This cover closes the resolver space at the back of a servo motor. Fitters take it off to change the resolver, and the motor is hosed, so it must seal to IP65 every time it goes back.

Take the gasket face and the shaft axis as datum. The housing's rim is 116 mm square with its corners cut to a 151 mm circle, and its wall is 4 mm thick. Four M5 × 12 screws with heads 8.5 mm across and 5 mm high go into it on a 137 mm circle at 45°. The gasket is 1.2 mm thick when squeezed. A 6 mm shaft end turns on the axis and stands 3.5 mm past the gasket face toward the cover. Behind, keep within 12 mm of the gasket face, so that the signal connector beside it stays the rearmost part. We need 3,000 a year.

The shaft end needs 3.5 mm of depth, so a flat plate won't do. I die cast a shallow dish in A380: thin walls and holes come straight from the die, and there is nothing to machine.

The rim is 3 mm thick and follows the housing's 116 mm outline. A crown of two crossed bars, each 83 mm wide with 45° sides, rises 5 mm more. Inside, the cavity is 5.5 mm deep under a 2.5 mm roof and clears the turning shaft by 2 mm.

The crossed shape leaves the four corners at rim height. The screw heads sit there, 2.7 mm clear of the crown's foot, and end level with its top at 8 mm. The cavity stops 4 mm inside the edge, so the gasket is backed over the full width of the housing's wall. The rim and the 5.5 mm screw holes have 2° of draft.

The part in FreeCAD (millimetres):

```python
"""End cover."""

import math
import FreeCAD as App
import Part
from FreeCAD import Vector

CORE_DRAFT = 2
CLEAR = {2.5: 2.9, 3: 3.4, 4: 4.5, 5: 5.5, 6: 6.6, 10: 11}
CAN_WALL = 4
COVER_W, COVER_D, COVER_RIM, COVER_CROWN, COVER_ARM = 116, 151, 3, 5, 83
COVER_PCD = 137
SHELL = 2.5  # wall of the die castings


def polar(r, angle):
    return r * math.cos(math.radians(angle)), r * math.sin(math.radians(angle))


def ring_of(pcd, count, first=0):
    return [polar(pcd / 2, first + 360 * k / count) for k in range(count)]


def rectangle(width, length, z=0):
    x, y = width / 2, length / 2
    return Part.makePolygon([
        Vector(-x, -y, z), Vector(x, -y, z), Vector(x, y, z), Vector(-x, y, z), Vector(-x, -y, z),
    ])


def rounded_rectangle(width, length, radius, z=0):
    x, y = width / 2 - radius, length / 2 - radius
    arcs = [
        Part.makeCircle(radius, Vector(cx, cy, z), Vector(0, 0, 1), start, start + 90)
        for cx, cy, start in ((x, y, 0), (-x, y, 90), (-x, -y, 180), (x, -y, 270))
    ]
    edges = []
    for k, arc in enumerate(arcs):
        following = arcs[(k + 1) % 4]
        edges.append(arc)
        edges.append(Part.makeLine(arc.valueAt(arc.LastParameter),
                                   following.valueAt(following.FirstParameter)))
    return Part.Wire(edges)


def tapered_block(width, length, height, taper, z=0):
    inset = 2 * height * math.tan(math.radians(taper))
    return Part.makeLoft([
        rectangle(width, length, z),
        rectangle(width - inset, length - inset, z + height),
    ], True, True)


def cut_square(width, diameter, height, taper):
    """A square whose corners lie on a circle."""
    inset = height * math.tan(math.radians(taper))
    disc = Part.makeCone(diameter / 2, diameter / 2 - inset, height)
    return tapered_block(width, width, height, taper).common(disc)


COVER_HOLES = ring_of(COVER_PCD, 4, 45)


def cover_room():
    height = COVER_RIM + COVER_CROWN - SHELL
    inset = height * math.tan(math.radians(30))
    long_side, short_side = COVER_W - 2 * CAN_WALL, COVER_ARM - 2 * SHELL
    arms = []
    for width, length in ((long_side, short_side), (short_side, long_side)):
        arms.append(Part.makeLoft([
            rounded_rectangle(width, length, 5),
            rounded_rectangle(width - 2 * inset, length - 2 * inset, 5 - inset, height),
        ], True, True))
    room = arms[0].fuse(arms[1]).removeSplitter()
    top_edges = [e for e in room.Edges if e.CenterOfMass.z > height - 0.01]
    return room.makeFillet(1, top_edges)


def end_cover_body():
    edge = 2 * COVER_RIM * math.tan(math.radians(CORE_DRAFT))
    body = cut_square(COVER_W, COVER_D, COVER_RIM, CORE_DRAFT)
    arms = [
        tapered_block(width, length, COVER_CROWN, 45, COVER_RIM)
        for width, length in ((COVER_W - edge, COVER_ARM), (COVER_ARM, COVER_W - edge))
    ]
    return body.multiFuse(arms).removeSplitter()


cover = end_cover_body().cut(cover_room())
hole_r = CLEAR[5] / 2
hole_top_r = hole_r + COVER_RIM * math.tan(math.radians(CORE_DRAFT))
for x, y in COVER_HOLES:
    cover = cover.cut(Part.makeCone(hole_r, hole_top_r, COVER_RIM, Vector(x, y, 0)))

result = cover.removeSplitter()
Part.show(result)
```
